The underbody of a suction-held window cleaning robot carries everything else. Frame: glass z=0, origin midway between the discs, mm.
- Discs turn about z at (0,±75), sealed by felt rings 63 to 75 across at z=17. Air enters there.
- Gear cases stand over them on 24.4 round feet. Their motors' 31 mm silicone bands leave the suction duct at ±(44,44.8), z=35.
- Duct cover at z=41, on foam, 3.8 kPa, with the fan on it over the origin; its 2.1 pegs, 3 long, at ±(36,-8); 2.9 screws at ±(-31,40), ±(-29,104), ±(29,104), ±(40.5,68), ±(42.5,22.5).
- Shell: seam z=27.5, 279 × 142, waist 118, with a lip 1.2 thick and 2.2 high outside the half lap; screws from below at (±52,±23.5,34), (±39.5,117.5,48), (±39.5,-117.5,36).
- Battery 17×54×30 at (-47,69), standing on foam at z=20.4; pump in its sleeve, 20 across, along y at (46.5,-48,29.5); nozzle holder, 8 across, its mouth at (63.4,-65.9,32.5), 35° off x, with a flange 10.4 across from 2.2 to 3.6 behind the mouth and a key 4 wide that reaches 9.5 below the axis; tank coupling, 8 across, at (0,-129), top z=45.8.
- Clevis pin 6×14 at (0,127) for a 4 mm rope: 1,450 N along +y.
- 100,000 yearly.

So many seats in one piece, at 100,000 a year, call for a moulding. ABS is tough enough, and its floor is 2 mm thick.

A wall, 1.9 mm thick at its foot, runs round both discs and the waist as one duct. It stops at z = 39.6, so 2 mm foam is squeezed to 1.4 mm under the cover. U-shaped notches take the motors' bands. The wall's foot is rounded to 0.8 mm against the suction load. Each gear case stands in a ring on radial ribs, with six air windows between them.

The shell's screws sit in 7.4 mm wells, open below. The battery's clip stands over a window in the floor, through which the mould forms its hook.

The rope runs in a slot 8 mm wide and 5 mm high round the pin, formed by a slide. The block round it is tied to the duct's wall by two ribs. The slot's floor lies at z = 21.5, so that the pin's lower end bears on 3.8 mm of it above its chamfer. With the rope at mid-height, that end takes 1,450 × 4.85 / 9.25 = 760 N, and 760 / (6 × 3.8) is about 33 MPa, under the yield of ABS, roughly 40 MPa. A floor 1 mm lower would leave the rope more room, but the pin would press on it with about 47 MPa. The anchor still needs a pull test.

The model, in build123d:

```python
"""Chassis."""

from functools import cache
from itertools import accumulate
from math import asin, copysign, cos, degrees, dist, radians, sin, tan
from build123d import *

WALL, THIN = 2.0, 1.6
DRAFT, SHUT_OFF = 0.7, 3.5  # the lean of a moulded wall, and of one along which the mould's halves shut on each other
ROOT_R = 0.8  # in the corners where loaded walls meet
SLOPE = tan(radians(DRAFT))
BELLY_Z, SEAM_Z, TOP_Z = 17, 27.5, 80
FLOOR_Z = BELLY_Z + WALL
BELLY_R = 9.5
LAP, LAP_WALL, LAP_PLAY, RIM_WALL = 2.0, 1.2, 0.15, 2.9  # half lap at the seam
CROWN_ACROSS = 0.0004
OUTLINE = [
    (0, 139, 9, 7, 7, 0.62), (18, 138, 9, 7, 7, 0.62), (35, 133.8, 9, 7, 6.5, 0.62), (48.5, 124, 9, 7, 6, 0.62),
    (57.5, 110.5, 8.5, 7, 6, 0.62), (63, 95, 8.5, 7, 6, 0.62), (66.7, 78, 8.5, 8, 7, 0.62), (69.5, 60, 9, 9, 7.5, 0.62),
    (71.2, 46, 9, 10, 8, 0.62), (70.7, 36, 9.5, 11, 8.5, 0.6), (66.6, 27, 10.5, 15, 9.5, 0.54), (61.4, 18, 14, 24, 12.5, 0.44),
    (59.4, 8, 16.5, 28, 14.5, 0.4), (59, -2, 16.5, 29, 15, 0.4), (59.4, -12, 16.5, 28, 14.5, 0.4), (61.5, -22, 14, 24, 12.5, 0.44),
    (66.5, -30.5, 10.5, 15, 9.5, 0.54), (70.3, -39, 9.5, 10.5, 8, 0.6), (70.8, -49, 9, 9, 7.5, 0.62), (69.6, -65, 9, 8.5, 7, 0.62),
    (67.3, -82, 9, 8, 6.5, 0.62), (63.4, -100, 9, 8, 6, 0.62), (56, -116.5, 9, 8, 6, 0.62), (44, -130, 8.5, 8, 6.5, 0.62),
    (29.5, -137.3, 8.5, 8, 7, 0.62), (15, -139.7, 8, 8, 7.5, 0.62), (0, -140.3, 8, 8, 7.5, 0.62),
]
WELL_D, WELL_SEAT = 7.4, 1.8
WAIST_WELLS = [(x, y, 34) for x in (52, -52) for y in (23.5, -23.5)]  # x, y, height at which the shell's boss meets it
FRONT_WELLS = [(x, 117.5, 48) for x in (39.5, -39.5)]
REAR_WELLS = [(x, -117.5, 36) for x in (39.5, -39.5)]
WELLS = WAIST_WELLS + FRONT_WELLS + REAR_WELLS
PANEL_R, LABEL, SPRUE_DISH_D = 45, (67, 31), 12
ROPE_AT, ROPE_Z, ROPE_R, ROPE_TOP_Z = (0, 127), (21.5, 26.5), 11, 31.2  # the pin; floor, roof and radius of the slot round it; its boss
ROPE_PIN, ROPE_HEAD = (6, 14), (10, 2)  # ISO 2341
PILOT, CLEAR, BOSS = 2.3, 3.2, 6.2
DISC_Y = 75
SEAL_D = (63, 75)
MODULE = 0.8
TEETH = 67
WORM_D = 6.4
HELIX = degrees(asin(MODULE / WORM_D))
WHEEL_D = MODULE * TEETH / cos(radians(HELIX))
MOTOR_Y, MOTOR_Z = DISC_Y - (WHEEL_D + WORM_D) / 2, 35
BAND_T = 1.8
BAND_BORE = 27
SLEEVE_BORE = 16.5
BEARING = (12, 21, 5)
SEAT_R = BEARING[1] / 2 + 0.08
CASE_WELL_D = 24.4
CASE_SOCKET_Z = 24
DUCT_R, DUCT_NECK, DUCT_WALL, MOTOR_BOX = 36, 52, 1.9, (45, 35.4)
COVER_Z = 41
GASKET_T = 2
GASKET_SQUEEZE = 0.6
COVER_SCREWS = [(s * x, s * y) for s in (1, -1) for x, y in ((-31, 40), (-29, 104), (29, 104), (40.5, 68))]
NOOK_SCREWS, NOOK_R = [(s * 42.5, s * 22.5) for s in (1, -1)], 5  # they hold the cover down on the fan's side of each motor's band, in a nook of the wall
COVER_PEGS = [(36, -8), (-36, 8)]
AIR_WINDOWS, AIR_PITCH, AIR_START = 6, 35, -15
OUTLET_AT, OUTLET_TURN = (0, -129), 31.5  # the tank's lowest point as the robot climbs; the way that its hose leaves
PUMP_AT = (46.5, -64, 29.5)
SADDLES_Y = (-42, -54)
NOZZLE_AT = (68.3, -62.5, 32.5)
NOZZLE_TURN = 35
NOZZLE_IN = 6
HOLDER_D = 8
HOLDER_FLANGE = (2.2, 3.6, 10.4)
HOLDER_KEY = (9.5, 4)
COUPLING_Z = 45.8
COUPLING_PLAY = 0.3
BATTERY, BATTERY_AT, POCKET_TOP_Z = (17, 54, 30), (-47, 69, 20.4), 40
BATTERY_TOP_Z = BATTERY_AT[2] + BATTERY[2]
BOTH_ENDS = [Rot(0, 0, 0), Rot(0, 0, 180)]


def turned(*corners):
    """A solid of revolution about z through (radius, z) corners; a third size rounds a corner."""
    section = Face(Wire.make_polygon([(r, 0, z) for r, z, *_ in corners]))
    for r, z, rounding in (corner for corner in corners if len(corner) == 3):
        section = section.fillet_2d(rounding, [section.vertices().sort_by_distance((r, 0, z))[0]])
    return Solid.revolve(section, 360, Axis.Z)


def pin(at, z0, z1, d):
    return Solid.make_cylinder(d / 2, abs(z1 - z0), Plane((at[0], at[1], min(z0, z1))))


def post(at, root, tip, d):
    """A drafted round post or core pin, d across at its tip."""
    big, small = d / 2 + SLOPE * abs(tip - root), d / 2
    return Solid.make_cone(*((big, small) if tip > root else (small, big)), abs(tip - root), Plane((at[0], at[1], min(root, tip))))


def pilot(at, mouth, bottom, d=PILOT):
    """The cored hole for a thread-forming screw, d across at its mouth."""
    return post(at, mouth, bottom, d - 2 * SLOPE * abs(bottom - mouth))


def rise(outline, root, tip, draft=DRAFT):
    """An outline at height root, drafted toward tip."""
    face = outline.faces()[0]
    solid = Solid.extrude_taper(face if face.normal_at().Z > 0 else -face, (0, 0, abs(tip - root)), draft)
    return Pos(0, 0, root) * (solid if tip > root else solid.mirror(Plane.XY))


def rib(a, b, root, tip, t=1.3):
    """A drafted straight rib from a to b, t thick at its tip."""
    a, b = (Vector(*tuple(end)[:2]) for end in (a, b))
    face = Face.make_rect((b - a).length, t + 2 * SLOPE * abs(tip - root), Plane((a + b) / 2, x_dir=b - a, z_dir=(0, 0, 1)))
    return rise(face, root, tip)


def fin(corners, root, t, draft=DRAFT):
    """A radial rib along x through (radius, z) corners, t thick at height root and drafted away from it."""
    side = Solid.extrude(Face(Wire.make_polygon([(r, -t, z) for r, z in corners])), (0, 2 * t, 0))
    heights = sorted({root, min(z for _, z in corners), max(z for _, z in corners)})
    flank = [(t / 2 - tan(radians(draft)) * abs(z - root), z) for z in heights]
    flank = [(flank[0][0], heights[0] - 0.5), *flank, (flank[-1][0], heights[-1] + 0.5)]
    return side & Solid.extrude(Face(Wire.make_polygon([(0, y, z) for y, z in flank] + [(0, -y, z) for y, z in flank[::-1]])), (100, 0, 0))


def cradle(r, length, draft=DRAFT):
    """The room of a U-shaped seat that opens upward, round an axis along x."""
    edges = [Edge.make_three_point_arc((0, -r, 0), (0, 0, -r), (0, r, 0))]
    mouth = r + 20 * tan(radians(draft))
    edges += Wire.make_polygon([(0, r, 0), (0, mouth, 20), (0, -mouth, 20), (0, -r, 0)], close=False).edges()
    return Pos(-length / 2, 0, 0) * Solid.extrude(Face(Wire(edges)), (length, 0, 0))


def roots(part, z):
    """The edges along which walls stand on the part's largest level face at height z."""
    floor = part.faces().filter_by(Plane.XY).filter_by_position(Axis.Z, z - 0.01, z + 0.01).sort_by(SortBy.AREA)[-1]
    return [edge for wire in floor.inner_wires() for edge in wire.edges()]


STATIONS = [0, *accumulate(dist(a[:2], b[:2]) for a, b in zip(OUTLINE, OUTLINE[1:]))]


def inward(k, inset, z):
    """The point of row k that lies inset inside the seam's outline, at height z."""
    here = Vector(*OUTLINE[k][:2])
    if 0 < k < len(OUTLINE) - 1:
        along = ((here - Vector(*OUTLINE[k - 1][:2])).normalized() + (Vector(*OUTLINE[k + 1][:2]) - here).normalized()).normalized()
    else:
        along = Vector(-1 if k else 1, 0)
    return here + Vector(along.Y, -along.X) * inset + Vector(0, 0, z)


def flank(k, z, wall):
    lean = radians(OUTLINE[k][2])
    return inward(k, wall / cos(lean) + (z - SEAM_Z) * tan(lean), z)


def half(point, side=1):
    """A curve from end to end through one point of each row: on the right (1), the left (-1) or the centreline (0)."""
    points = [Vector(side * p.X, p.Y, p.Z + (1 - side * side) * CROWN_ACROSS * p.X ** 2) for p in map(point, range(len(OUTLINE)))]
    ends = [Vector(points[1].X / STATIONS[1], 0, 0), Vector(-points[-2].X / (STATIONS[-1] - STATIONS[-2]), 0, 0)]
    return Wire([Edge.make_spline(points, [end + Vector(0, -1e-5, 0) * (side == 0) for end in ends], parameters=STATIONS, scale=False)])


def sweep_round(curves):
    """The right and left face through these curves."""
    return [Shell.make_loft([half(curve, side) for curve in curves], ruled=len(curves) == 2).face() for side in (1, -1)]


def level(point):
    return Face(Wire([half(point, 1).edge(), half(point, -1).edge()]))


def slab(lower, upper):
    return Solid(Shell([level(lower), *sweep_round([lower, upper]), level(upper)])).fix()


def band(wall, z0, z1):
    """A slice of the leaning flank."""
    return slab(lambda k: flank(k, z0, wall), lambda k: flank(k, z1, wall))


@cache
def belly(wall=0.0, side=0.0, top=SEAM_Z):
    """The body below the seam, or with a floor of wall and a rim of side the room inside it."""
    across, high = BELLY_R - side, BELLY_R - wall

    def rim(k):
        return inward(k, side - 0.05 * bool(wall), top)

    def bend(angle):
        a = radians(angle)
        return lambda k: inward(k, side + 0.05 + across * (1 - cos(a)), BELLY_Z + wall + high * (1 - sin(a) / sin(radians(84))))

    return Solid(Shell([level(rim), *sweep_round([rim, bend(0)]), *sweep_round([bend(a) for a in range(0, 85, 14)]), level(bend(84))])).fix()


def rope_slot():
    """The safety rope's way round its pin, 8 wide and 5 high for a 4 mm rope or its doubled loop; it opens toward +y."""
    floor, roof = ROPE_Z
    wedge = rise(Face.make_rect(roof - floor + 40 * SLOPE, 4 * ROPE_R), 20, -ROPE_R - 1)
    return Plane((*ROPE_AT, (floor + roof) / 2), x_dir=(0, 0, 1), z_dir=(0, 1, 0)).location * (cradle(ROPE_R, 8) & wedge)


SADDLE_R = SLEEVE_BORE / 2 + BAND_T - 0.25


@cache
def duct_outline(grow):
    """The outside of the duct's wall: two disc wells, the fan's well and two motor boxes."""
    with BuildSketch() as outline:
        Circle(PANEL_R)
        Rectangle(DUCT_NECK, 2 * DISC_Y)
        with Locations(*BOTH_ENDS):
            with Locations((0, DISC_Y)):
                Circle(DUCT_R)
            with Locations((0, MOTOR_Y)):
                Rectangle(*MOTOR_BOX, align=(Align.MIN, Align.CENTER))
        for amount in (3, -3):  # rounds the inward corners
            offset(amount=amount)
        with Locations(*NOOK_SCREWS):
            Circle(NOOK_R, mode=Mode.SUBTRACT)
        for amount in (-3.4, 3.4 + grow):  # rounds the outward corners
            offset(amount=amount)
    return outline.sketch


BAND_X, BAND_R = MOTOR_BOX[0] - DUCT_WALL / 2, BAND_BORE / 2 + BAND_T - 0.2
WALL_TOP_Z = COVER_Z - GASKET_T + GASKET_SQUEEZE
CLIP_X, CLIP_W, CLIP_WINDOW = BATTERY_AT[0] - BATTERY[0] / 2, 10, 3.5  # the clip's width at the underside, and how far its window reaches under the battery
ROOT_Z = FLOOR_Z - 0.5


def clip_window(back, top):
    """The window under the battery clip's hook, from back behind the battery's side; window and clip narrow upward as one."""
    return Pos(CLIP_X + (CLIP_WINDOW - back) / 2, BATTERY_AT[1]) * rise(Face.make_rect(CLIP_WINDOW + back, CLIP_W), BELLY_Z, top, SHUT_OFF)


def drive_seat():
    """The socket for a gear case, on its spider."""
    r = CASE_WELL_D / 2 + 0.1
    with BuildPart() as seat:
        with PolarLocations(0, AIR_WINDOWS + 1, AIR_START, (AIR_WINDOWS + 1) * AIR_PITCH):
            add(fin([(r + 1, ROOT_Z), (DUCT_R - 1, ROOT_Z), (DUCT_R - 1, CASE_SOCKET_Z - 1), (r + 1, CASE_SOCKET_Z - 0.5)], ROOT_Z, 1.5))
        add(turned((r, ROOT_Z), (r + 1.7, ROOT_Z), (r + 1.6, CASE_SOCKET_Z), (r + 0.5, CASE_SOCKET_Z), (r + 0.07, CASE_SOCKET_Z - 0.6)))
    return seat.part


with BuildPart() as chassis:
    add(belly())
    add(band(LAP_WALL + LAP_PLAY, SEAM_Z - 0.5, SEAM_Z + LAP))
    add(belly(WALL, RIM_WALL, SEAM_Z + LAP + 1), mode=Mode.SUBTRACT)
    # Shallow panels on the underside, and the dish round the sprue's pip
    with BuildSketch(Plane.XY.offset(BELLY_Z)):
        Circle(PANEL_R)
        with Locations(*BOTH_ENDS):
            with Locations((40, MOTOR_Y)):
                RectangleRounded(22, 30, 4)
            with Locations((0, DISC_Y)):
                Circle(SEAL_D[1] / 2 + 1.5, mode=Mode.SUBTRACT)
    extrude(amount=0.35, mode=Mode.SUBTRACT)
    with BuildSketch(Plane.XY.offset(BELLY_Z)):
        RectangleRounded(*LABEL, 4)
    extrude(amount=0.55, mode=Mode.SUBTRACT)
    add(turned((2.5, BELLY_Z), (SPRUE_DISH_D / 2 + 0.3, BELLY_Z), (SPRUE_DISH_D / 2, BELLY_Z + 0.9), (2.5, BELLY_Z + 0.9)), mode=Mode.SUBTRACT)
    add(post((0, 0), BELLY_Z + 1, BELLY_Z, 5))
    # The duct's wall, both drives' seats and the cover's bosses
    with BuildPart() as duct:
        add(rise(duct_outline(0), ROOT_Z, WALL_TOP_Z, 0.55))
        add(rise(duct_outline(2 * ROOT_R), ROOT_Z, FLOOR_Z))
        fillet(roots(duct, FLOOR_Z), ROOT_R)
        with BuildPart(mode=Mode.SUBTRACT) as room:
            add(rise(duct_outline(0.2 - DUCT_WALL), WALL_TOP_Z, FLOOR_Z, 0.55))
            fillet(room.faces().sort_by(Axis.Z)[0].edges(), ROOT_R)
        with Locations(*BOTH_ENDS):
            add(Pos(BAND_X, MOTOR_Y, MOTOR_Z) * cradle(BAND_R, 6), mode=Mode.SUBTRACT)
    with Locations(*[end * Pos(0, DISC_Y) for end in BOTH_ENDS]):
        add(drive_seat())
    add([post(at, ROOT_Z, COVER_Z, BOSS - 0.4) for at in COVER_SCREWS + NOOK_SCREWS + COVER_PEGS])
    for x, y in COVER_SCREWS:
        centre = Vector(0, copysign(DISC_Y, y)) if abs(y) > MOTOR_Y else Vector()
        add(rib((x, y), centre + (Vector(x, y) - centre).normalized() * ((DUCT_R if centre.Y else PANEL_R) - 1), ROOT_Z, WALL_TOP_Z - 3, 1.0))
    add([rib(at, Vector(at) - Vector(at).normalized() * (NOOK_R + 1), ROOT_Z, WALL_TOP_Z - 3, 1.0) for at in NOOK_SCREWS])
    add([pilot(at, COVER_Z, FLOOR_Z + 1) for at in COVER_SCREWS + NOOK_SCREWS + COVER_PEGS], mode=Mode.SUBTRACT)
    # Holes for the hubs, and air windows
    add([pin((0, s * DISC_Y), BELLY_Z, FLOOR_Z, 2 * SEAT_R - 2) for s in (1, -1)], mode=Mode.SUBTRACT)
    with BuildSketch(mode=Mode.PRIVATE) as window:
        Polygon((0, 0), *[Vector(40, 0).rotate(Axis.Z, a) for a in (0, AIR_PITCH)], align=None)
        offset(amount=-1.6, kind=Kind.INTERSECTION)
        Circle(SEAL_D[0] / 2 - 0.5, mode=Mode.INTERSECT)
        Circle(CASE_WELL_D / 2 + 3, mode=Mode.SUBTRACT)
        fillet(window.vertices(), 1.2)
    with BuildSketch(Plane.XY.offset(BELLY_Z)):
        add([end * Pos(0, DISC_Y) * Rot(0, 0, AIR_START + k * AIR_PITCH) * window.face() for end in BOTH_ENDS for k in range(AIR_WINDOWS)])
    extrude(amount=WALL, mode=Mode.SUBTRACT)
    # Wells for the shell's screws
    add([post(at, ROOT_Z, at[2], WELL_D + 2.2 - SLOPE * (at[2] - BELLY_Z)) for at in WELLS])
    add([pilot(at, BELLY_Z, at[2] - WELL_SEAT, WELL_D) for at in WELLS] + [pin(at, at[2] - 3, at[2], CLEAR) for at in WELLS], mode=Mode.SUBTRACT)
    # Battery pocket, pump saddles, and the nozzle holder's cradle with the pocket for its key
    with BuildPart():
        for sx in (1, -1):
            for sy in (1, -1):
                x, y = BATTERY_AT[0] + sx * (BATTERY[0] / 2 + 0.95), BATTERY_AT[1] + sy * (BATTERY[1] / 2 + 0.95)
                add([rib((x, y + sy * 0.7), (x, y - sy * 7), ROOT_Z, POCKET_TOP_Z, 1.2), rib((x + sx * 0.3, y), (x - sx * 5, y), ROOT_Z, POCKET_TOP_Z - 0.5, 1.2)])
        for y in SADDLES_Y:
            add(rib((PUMP_AT[0] - 11.6, y), (PUMP_AT[0] + 11.6, y), ROOT_Z, PUMP_AT[2] + 2) - Pos(PUMP_AT[0], y, PUMP_AT[2]) * Rot(0, 0, 90) * cradle(SADDLE_R, 6))
        front, back, root = -NOZZLE_IN - HOLDER_FLANGE[0] + 0.8, -NOZZLE_IN - HOLDER_FLANGE[1] - 0.8, ROOT_Z - NOZZLE_AT[2]
        with Locations(Pos(NOZZLE_AT) * Rot(0, 0, NOZZLE_TURN)):
            for s in (front, back):
                add(rib((s, -5.6), (s, 5.6), root, 2, 1.1) - Pos(s, 0) * cradle(HOLDER_D / 2 + 0.05, 4))
            for y in (HOLDER_KEY[1] / 2 + 0.75, -HOLDER_KEY[1] / 2 - 0.75):
                add(rib((front, y), (back, y), root, -HOLDER_FLANGE[2] / 2 - 0.3, 1.1))
        add(belly(1, 1, TOP_Z), mode=Mode.INTERSECT)
    # The tower for the tank's coupling, open on the side where the hose leaves
    with BuildPart():
        top, bore = COUPLING_Z - THIN, HOLDER_D + 2 * COUPLING_PLAY
        with Locations(Pos(OUTLET_AT) * Rot(0, 0, OUTLET_TURN)):
            add(post((0, 0), ROOT_Z, top, bore + 2.4))
            add([pilot((0, 0), top, ROOT_Z, bore), Pos(bore / 2, 0) * rise(Face.make_rect(bore, HOLDER_D - 0.6), top, ROOT_Z)], mode=Mode.SUBTRACT)
    # The safety rope's anchor: a slotted block in the rim, tied back to the duct
    with BuildPart() as anchor:
        with BuildSketch(mode=Mode.PRIVATE) as block:
            SlotCenterPoint((0, ROPE_AT[1] + 8), ROPE_AT, 2 * (ROPE_R + WALL))
        add([rise(block.sketch, BELLY_Z, ROPE_Z[1] + 2.4), rise(offset(block.sketch, 2 * ROOT_R, mode=Mode.PRIVATE), ROOT_Z, FLOOR_Z)])
        fillet(roots(anchor, FLOOR_Z), ROOT_R)
        add([rib((x, DISC_Y + DUCT_R - 1.5), (x, ROPE_AT[1] - 5), ROOT_Z, ROPE_Z[1] + 2) for x in (6, -6)])
        add(belly(1, 2.2, TOP_Z), mode=Mode.INTERSECT)
    add(post(ROPE_AT, ROPE_Z[1], ROPE_TOP_Z, ROPE_HEAD[0] + 1))
    add([rope_slot(), pin(ROPE_AT, BELLY_Z, ROPE_TOP_Z, ROPE_PIN[0] + 0.2)], mode=Mode.SUBTRACT)
    # The battery's tall clip, over the window that its hook is moulded through
    add(clip_window(0.7, BELLY_Z + 8), mode=Mode.SUBTRACT)
    catch = BATTERY_TOP_Z + 0.1
    clip = ((-0.5, ROOT_Z), (-0.15, catch), (0.8, catch), (0.8, catch + 0.6), (-0.5, catch + 3), (-2.1, catch + 3), (-3.3, ROOT_Z))
    add(Pos(CLIP_X - 5, BATTERY_AT[1]) * fin([(5 + dx, z) for dx, z in clip], BELLY_Z, CLIP_W, SHUT_OFF))

result = chassis.part
```
